Two motors drive two gears on one upright axis. The part to be designed carries both motors and sets their distance from the gears.

Sizes in mm from the gears' axis.
- Tube around it: seat of 126 bore, which centres the part.
- Four pillars above: M4 threads on a 100 circle, at 45 degrees.
- Gearhead, hung below at (0, 38.4): 26 pilot, four M4 on a 35 circle.
- Motor, hung below at (0, −36): 22 pilot, M3 on a 31 square.
- A gear hub, 36 across, dips 4 into the part at the centre; its shaft passes right through.
- A sensor plug passes at (45, 0) and a grease brush at (−45, 0); each needs 18.
- Two brackets below: M3 at (27.5, ±6) and (−27, ±6).
- Load: 104 N at the gearhead's pinion.
- 100 a year.

Gear mesh depends on where the two pilot bores lie from the plate's rim. I therefore mill rim and both bores in one set-up, from 6061-T6 plate, and keep the bores within 0.03 mm of position.

The disc is 125.9 mm across, which leaves 0.1 mm in the tube's seat so that it goes in by hand, helped by a 0.5 mm chamfer. It is 6 mm thick. The centre hole is 38 mm and gives the gear hub 1 mm all round. Between it and the pilots there is still about 6 mm of metal, where the 104 N from the pinion passes.

Two 20 mm holes at ±45 mm let the plug and the brush through. The threads for the brackets go right through, so they can be cut from the same side as the bores.

The part in FreeCAD (millimetres):

```python
"""Motor plate."""

import math
import FreeCAD as App
import Part
from FreeCAD import Vector

UP = Vector(0, 0, 1)
RIGHT = Vector(1, 0, 0)
BACK = Vector(0, 1, 0)
ZERO = Vector(0, 0, 0)
BOTH = (-1, 1)
CLEARANCE = {3: 3.4, 4: 4.5}
FLAT_HEAD = {3: 6.72}  # across
SIZE17_PILOT = 22
SIZE17_HOLES = 31
GEARHEAD_PILOT = 26
GEARHEAD_CIRCLE = 35
LEAD_IN = 0.5

SPIGOT_D = 125.9
PILLAR_CIRCLE, MOTOR_PLATE_T, HUB_HOLE, PLUG_HOLE, PLUG_HOLE_R = 100, 6, 38, 20, 45
STAY_AT = RIGHT * 16
STAY_SCREW_X = 11.5
STAY_SPAN = 12
MODULE = 0.8
GEAR_TEETH = 72
SHOULDER_PINION_TEETH, REACH_PINION_TEETH = 24, 18
SHOULDER_MOTOR_ANGLE, REACH_MOTOR_ANGLE = 90, 270
HOLDER_SCREW_X = -27
HOLDER_SPAN = 12


def radial(angle):
    return Vector(math.cos(math.radians(angle)), math.sin(math.radians(angle)), 0)


def circle(d, count, first, centre):
    return [centre + radial(first + 360 * k / count) * (d / 2) for k in range(count)]


def pair(centre, way, span):
    return [centre + way * (side * span / 2) for side in BOTH]


def square(centre, way, span, other, other_span):
    return [p for c in pair(centre, way, span) for p in pair(c, other, other_span)]


SHOULDER_MOTOR_AT = radial(SHOULDER_MOTOR_ANGLE) * (MODULE * (GEAR_TEETH + SHOULDER_PINION_TEETH) / 2)
REACH_MOTOR_AT = radial(REACH_MOTOR_ANGLE) * (MODULE * (GEAR_TEETH + REACH_PINION_TEETH) / 2)
PILLAR_SCREWS = circle(PILLAR_CIRCLE, 4, 45, ZERO)
SHOULDER_MOTOR_SCREWS = circle(GEARHEAD_CIRCLE, 4, 45, SHOULDER_MOTOR_AT)
REACH_MOTOR_SCREWS = square(REACH_MOTOR_AT, RIGHT, SIZE17_HOLES, BACK, SIZE17_HOLES)
HOLDER_SCREWS = pair(RIGHT * HOLDER_SCREW_X, BACK, HOLDER_SPAN)
STAY_SCREWS = pair(STAY_AT + RIGHT * STAY_SCREW_X, BACK, STAY_SPAN)


def bore(d, at):
    """A hole through the plate."""
    return Part.makeCylinder(d / 2, MOTOR_PLATE_T, at)


def seat(d, at):
    """A fitting bore with a lead-in at its mouth."""
    return [bore(d, at), Part.makeCone(d / 2 + LEAD_IN, d / 2, LEAD_IN, at)]


def countersunk(m, at):
    """A clearance hole with its countersink on top."""
    hole, across = CLEARANCE[m], FLAT_HEAD[m]
    depth = (across - hole) / 2
    return [bore(hole, at),
            Part.makeCone(hole / 2, across / 2, depth, at + UP * (MOTOR_PLATE_T - depth))]


half = Part.Face(Part.makePolygon([
    ZERO,
    Vector(SPIGOT_D / 2 - LEAD_IN, 0, 0),
    Vector(SPIGOT_D / 2, 0, LEAD_IN),
    Vector(SPIGOT_D / 2, 0, MOTOR_PLATE_T),
    Vector(0, 0, MOTOR_PLATE_T),
    ZERO,
]))
part = half.revolve(ZERO, UP, 360)

holes = [bore(HUB_HOLE, ZERO)]
holes += seat(GEARHEAD_PILOT, SHOULDER_MOTOR_AT)
holes += seat(SIZE17_PILOT, REACH_MOTOR_AT)  # NEMA 17 pilot
for at in pair(ZERO, RIGHT, 2 * PLUG_HOLE_R):
    holes.append(bore(PLUG_HOLE, at))  # ways for the switch's plug and the grease brush
for at in PILLAR_SCREWS + SHOULDER_MOTOR_SCREWS:
    holes.append(bore(CLEARANCE[4], at))
for at in REACH_MOTOR_SCREWS:
    holes += countersunk(3, at)
for at in STAY_SCREWS + HOLDER_SCREWS:
    holes.append(bore(3, at))  # tapped M3

for hole in holes:
    part = part.cut(hole)

result = part
Part.show(result)
```
